Design the former for a solenoid coil that stays on 24 V for weeks, in surroundings up to 40 °C. It will be wound by machine, then potted in epoxy; 3,000 a year.

The winding is 2,300 turns of 0.16 mm enamelled copper wire, and should come to about 106 ohm. A steel yoke embraces the coil, with 19.2 mm between its legs. A core tube of 9.85 mm passes through the middle; for potting, a 10 mm mandrel is pushed through instead and must slide out again. The well that takes the coil is 24 mm high, square to the coil's axis. Both wire ends must get out past the ends of the winding, on the same side, without crossing the turns. The material should not feed a fire.

At this volume an injection mould pays, and the hot coil calls for PBT with 30% glass in a V0 grade.

The length is 18.8 mm, 0.4 less than the yoke allows. The bore is 10.05 mm in the middle and widens by half a degree toward both ends, so two core slides can draw and the mandrel passes. With a 12 mm hub the wall is 0.9 to 1.0 mm, close to that of the cheeks, which helps even cooling.

The cheeks are 22.5 mm across. They thin from 1.1 mm at the hub to 0.95 at the rim, as draft for mould halves that open sideways.

Wound to 22 mm, the window is 16.6 x 5 mm = 83 mm². The copper takes 46 mm², or 56%. The mean turn is 53 mm, so 123 m of wire give about 105 ohm.

A 1.2 mm slot in each cheek, both on one side, lets the wire ends out. A 0.4 mm round strengthens the hub's corners.

CAD program (FreeCAD, mm):

```python
"""Bobbin."""

import math

import FreeCAD as App
import Part
from FreeCAD import Vector

CORE_BORE = 10
BOBBIN_L, BOBBIN_ID, BOBBIN_HUB, BOBBIN_D, BOBBIN_CHEEK, CHEEK_RIM, BOBBIN_R, DRAFT = 18.8, CORE_BORE + 0.05, 12, 22.5, 1.1, 0.95, 0.4, 0.5
WIRE_SLOT = 1.2

profile = Part.makePolygon([  # the cheek thins toward its rim, for draft
    Vector(0, 0, 0),
    Vector(BOBBIN_HUB / 2, 0, 0),
    Vector(BOBBIN_HUB / 2, 0, BOBBIN_L / 2 - BOBBIN_CHEEK),
    Vector(BOBBIN_D / 2, 0, BOBBIN_L / 2 - CHEEK_RIM),
    Vector(BOBBIN_D / 2, 0, BOBBIN_L / 2),
    Vector(0, 0, BOBBIN_L / 2),
    Vector(0, 0, 0),
])
bobbin = Part.Face(profile).revolve(Vector(0, 0, 0), Vector(0, 0, 1), 360)
corner = Vector(0, 0, BOBBIN_L / 2 - BOBBIN_CHEEK)
root = min(bobbin.Edges, key=lambda e: (e.CenterOfMass - corner).Length)
bobbin = bobbin.makeFillet(BOBBIN_R, [root])

bore = Part.makeCone(
    BOBBIN_ID / 2,
    BOBBIN_ID / 2 + BOBBIN_L / 2 * math.tan(math.radians(DRAFT)),
    BOBBIN_L / 2,
)
slot = Part.makeBox(
    BOBBIN_D, WIRE_SLOT, BOBBIN_L,
    Vector(BOBBIN_HUB / 2 + BOBBIN_R + 0.1, -WIRE_SLOT / 2, 0),
)

half = bobbin.cut(bore).cut(slot)
result = half.fuse(half.mirror(Vector(0, 0, 0), Vector(0, 0, 1)))
Part.show(result)
```
